An electric actuator turns a cross shaft through a pair of levers, one on each side of its eye. The sweeper has two such shafts, so 60 machines a year take 240 levers, all alike.

The levers sit on a turned steel hub. Its ends are 28 mm in diameter, and its 34 mm middle forms two shoulders 21 mm apart, against which the levers are fixed for good. The actuator's eye is 20 mm wide and turns on an 8 mm pin, 70 mm from the shaft's axis. The pin must run through both levers without binding.

At stall the actuator pushes with 900 N, shared by the pair, in either direction. The place is under the deck, in spray and dust.

Each lever takes 450 N at 70 mm, or 31.5 N m. Across the hub's hole, where the bending is greatest, that makes about 20 MPa in 5 mm of S235. Strength is therefore no issue; the thickness gives a plate that stays straight while it is welded.

The outline is two circles joined by tangents: 24 mm radius at the hub, 12 mm at the pin. The large end stands 7 mm proud of the hub's shoulder, and the small end keeps 8 mm of metal round the pin. The shape is the same from both faces, so one part serves left and right.

A laser cuts it flat, with a 28.2 mm hole that slips over the hub's end. Against the shoulders, the pair leaves the eye 0.5 mm on each side. Welding may pull the levers slightly out of line, so the laser cuts the pin holes at only 7 mm, and they are finished to the 8.2 mm of the program through both afterwards. Hub and levers are then powder coated together, with the pin holes and the hub's bore plugged: a coat of 0.06 to 0.1 mm would narrow a pin hole by 0.12 to 0.2 mm, and the pin has only 0.2 mm of play. The bare holes are greased when the pin goes in.

CAD program (FreeCAD, mm):

```python
"""Lift lever."""

import math
import FreeCAD as App
import Part
from FreeCAD import Vector

HUB_SEAT = 28
LEVER = 70
LEVER_T = 5
CLEVIS_PIN = 8


def polar(r, angle, centre=(0, 0)):
    return Vector(centre[0] + r * math.cos(math.radians(angle)), centre[1] + r * math.sin(math.radians(angle)), 0)


def link(a, ra, b, rb):
    """Two circles and the tangents between them."""
    heading = math.degrees(math.atan2(b[1] - a[1], b[0] - a[0]))
    side = math.degrees(math.acos((ra - rb) / math.dist(a, b)))
    rear_start, rear_end = polar(ra, heading + side, a), polar(ra, heading - side, a)
    nose_start, nose_end = polar(rb, heading - side, b), polar(rb, heading + side, b)
    rear = Part.Arc(rear_start, polar(-ra, heading, a), rear_end)
    nose = Part.Arc(nose_start, polar(rb, heading, b), nose_end)
    return Part.Face(Part.Wire([
        rear.toShape(),
        Part.LineSegment(rear_end, nose_start).toShape(),
        nose.toShape(),
        Part.LineSegment(nose_end, rear_start).toShape(),
    ]))


def holes(shape, d, spots, low, high):
    return shape.cut([Part.makeCylinder(d / 2, high - low, Vector(x, y, low)) for x, y in spots])


lever = link((0, 0), 24, (0, LEVER), 12).extrude(Vector(0, 0, LEVER_T))
lever = holes(lever, HUB_SEAT + 0.2, [(0, 0)], 0, LEVER_T)
lever = holes(lever, CLEVIS_PIN + 0.2, [(0, LEVER)], 0, LEVER_T)

result = lever
Part.show(result)
```
